Background: a honeycomb wall holds a propellant tank in a spinning satellite. This part closes the back of the 16 mm core; a 0.91 mm aluminium sheet closes the front.

Heights are from the deck, and x is from the tank's centre line.

- The front sheet spans 551 mm between ribs. At this part's depth they leave 532 mm, from x −251 to +281. Deck and upper ring are 813 mm apart. At least 5 mm must stay free at every edge.
- The tank is a 240 mm sphere centred at height 393, on the wall's front face. It passes through the wall and is held by six M5 screws on a 264 mm circle, the first on the +x side.
- A cable with a 24 mm grommet passes at x 0, height 25.
- The front sheet has hand openings centred on x 0: 300 × 180 mm at height 673 and 300 × 150 mm at height 133, with 40 mm corners.
- The full tank weighs 6.4 kg; spin presses it outward with 372 N.
- Yearly need: four.

This sheet works as the second flange of a sandwich, so its distance from the front sheet matters more than its thickness. I use 0.3 mm foil of 5052-H32, the same alloy as the front.

The worst section runs up the tank's centre line, where four openings leave 201 mm of foil. Taken as a point load on a simple span, the tank gives 372 × 551 / 4 = 51,200 N mm. Divided by 16.6 × 0.3 × 201 mm³, that is 51 MPa, well below yield.

The foil measures 520 × 797 mm and is centred 15 mm off the tank's line, because the ribs are unequally placed. This leaves 8 mm at deck and ring and about 6 mm at the ribs. The tank opening is 242 mm. The foil lies 17 mm behind the sphere's centre, where the sphere's radius is 118.8 mm, so about 2.2 mm stays clear all round. The screw holes are 5.5 mm. The hatches match the front. It is laser cut flat, with no bends.

The cut leaves a raw 0.3 mm edge round both hatches, which can slice a hand that reaches through. I therefore have both edges deburred before bonding. Once the wall is bonded, and before anyone reaches in, they are covered with 40 mm polyimide tape, folded over the wall's 17 mm thickness and about 11 mm onto each face. Round the 40 mm corners the tape goes on in short overlapping pieces, since one strip wouldn't fold flat there. The wall's outer edges stay untaped, so that the core can vent.

CAD program (build123d, mm):

```python
"""Tank wall skin. The origin is on the tank's centre line, halfway between deck and upper ring.
Heights among the constants count from a level 557.21 mm below the deck's upper face.
The edges of both hatches are deburred before bonding, and taped after it."""

from math import cos, radians, sin
from build123d import *

FOIL = 0.3
T_COVER = 0.91
T_SKIN = 1.21
T_FRAME = 1.52
T_WALL = T_COVER
T_DECK = T_SKIN
CLEAR = {3: 3.4, 4: 4.5, 5: 5.5, 8: 9}
Z_DECK = 556
Z_AFT = 1370
Z_FLOOR = Z_DECK + T_DECK  # the face that the equipment stands on
BAY = 60
BRACE_H = Z_AFT - Z_FLOOR
LEG_HOLE = 14
WALL_R = 480
WALL_CORE_W = 520
WALL_CORE_GAP = 8
HATCH_W, HATCHES = 300, ((1230, 180), (690, 150))  # middle and height; the lower one, in the tank walls only, leads to the units on the deck
Z_WALL = (Z_FLOOR + Z_AFT) / 2
SIXTHS = [60 * k for k in range(6)]
DESPIN_SITE, POWER_SITE, TRANSPONDER_SITE, BATTERY_SITE = (135, 820), (135, 1030), (-130, 860), (-105, 1030)
AMPLIFIER_SITE, RECEIVER_SITE, TANK_SITE = (-160, 950), (0, 950), (0, 950)
CASE_SCREWS = (158, 118)
CASE_SOCKETS = (-42, 0, 42)
AMP_FEET = (94, 270)
AMP_OUT = (-28, 14)
TRANSPONDER = (160, 200, 80)
RECEIVER = (180, 220, 70)
BATTERY = (230, 110, 100)
UNIT_INSET = 12
TRANSPONDER_PORTS = (-40, 0, 40)
RECEIVER_PORTS = (-50, 0, 50)
Z_TRUNK = 582
Z_CROSSING = 690
Z_COAX = 710
CABLE_HOLE = 24
TANK_R = 120
TANK_BOLT_R = 132


def polar(r, at, z=0):
    return Vector(r * cos(radians(at)), r * sin(radians(at)), z)


def circle(r, angles, z=0):
    return [Pos(polar(r, at, z)) for at in angles]


def grid(x, y, z=0):
    return [Pos(i * x / 2, j * y / 2, z) for i in ((-1, 1) if x else (0,)) for j in ((-1, 1) if y else (0,))]


def on(parents, children):
    return [a * b for a in parents for b in children]


def level(z, places):
    return [Pos(at.position.X, at.position.Y, z) for at in places]


def feet(size):
    return grid(size[0] - 2 * UNIT_INSET, size[1] - 2 * UNIT_INSET)


def discs(*patterns):
    """Round openings: (diameter, places)."""
    with BuildSketch() as sketch:
        for d, places in patterns:
            with Locations(*level(0, places)):
                Circle(d / 2)
    return sketch.sketch


WALL_CABLES = {"tank": [(0, Z_TRUNK)],
               "repeater": [(AMPLIFIER_SITE[0] + AMP_OUT[0], Z_COAX), (RECEIVER_SITE[0] + RECEIVER_PORTS[2], Z_COAX)],
               "control": [(DESPIN_SITE[0] + CASE_SOCKETS[2], Z_CROSSING), (TRANSPONDER_SITE[0] + TRANSPONDER_PORTS[2], Z_CROSSING)]}
TANK_FIXINGS = on([Pos(*TANK_SITE)], circle(TANK_BOLT_R, SIXTHS))
AMPLIFIER_FIXINGS, RECEIVER_FIXINGS = on([Pos(*AMPLIFIER_SITE)], grid(*AMP_FEET)), on([Pos(*RECEIVER_SITE)], feet(RECEIVER))
DESPIN_FIXINGS, POWER_FIXINGS = (on([Pos(*site)], grid(*CASE_SCREWS)) for site in (DESPIN_SITE, POWER_SITE))
CONTROL_FIXINGS = on([Pos(*TRANSPONDER_SITE)], feet(TRANSPONDER)) + on([Pos(*BATTERY_SITE)], feet(BATTERY))
WALL_SCREWS = {"tank": (5, TANK_FIXINGS, []), "repeater": (4, AMPLIFIER_FIXINGS, RECEIVER_FIXINGS), "control": (4, DESPIN_FIXINGS + POWER_FIXINGS, CONTROL_FIXINGS)}
WALL_BACK, WEDGE = WALL_R - T_WALL, radians(BAY / 2)
BRACE_FACES = {1: LEG_HOLE - T_FRAME, -1: -LEG_HOLE}  # how far each brace's face lies beyond the bay's edge
WALL_EDGES = {side: side * (face + WALL_BACK * sin(WEDGE)) / cos(WEDGE) for side, face in BRACE_FACES.items()}


def wall_openings(kind, fixing_d=None):
    """What passes through every layer of a wall. X runs along it; Y is the height above its middle."""
    thread, through, into = WALL_SCREWS[kind]
    with BuildSketch() as openings:
        with Locations((0, -Z_WALL)):
            add(discs((fixing_d or CLEAR[thread], through + into), (CABLE_HOLE, [Pos(*at) for at in WALL_CABLES[kind]])))
            if kind == "tank":
                with Locations(TANK_SITE):
                    Circle(TANK_R + 1)
            for z, height in HATCHES if kind == "tank" else HATCHES[:1]:
                with Locations((0, z)):
                    RectangleRounded(HATCH_W, height, 40)
    return openings.sketch


kind = "tank"
t = FOIL
fixing_d = None

with BuildPart() as layer:
    with BuildSketch():
        with Locations((sum(WALL_EDGES.values()) / 2, 0)):
            Rectangle(WALL_CORE_W, BRACE_H - 2 * WALL_CORE_GAP)
        add(wall_openings(kind, fixing_d), mode=Mode.SUBTRACT)
    extrude(amount=t)

result = layer.part
```
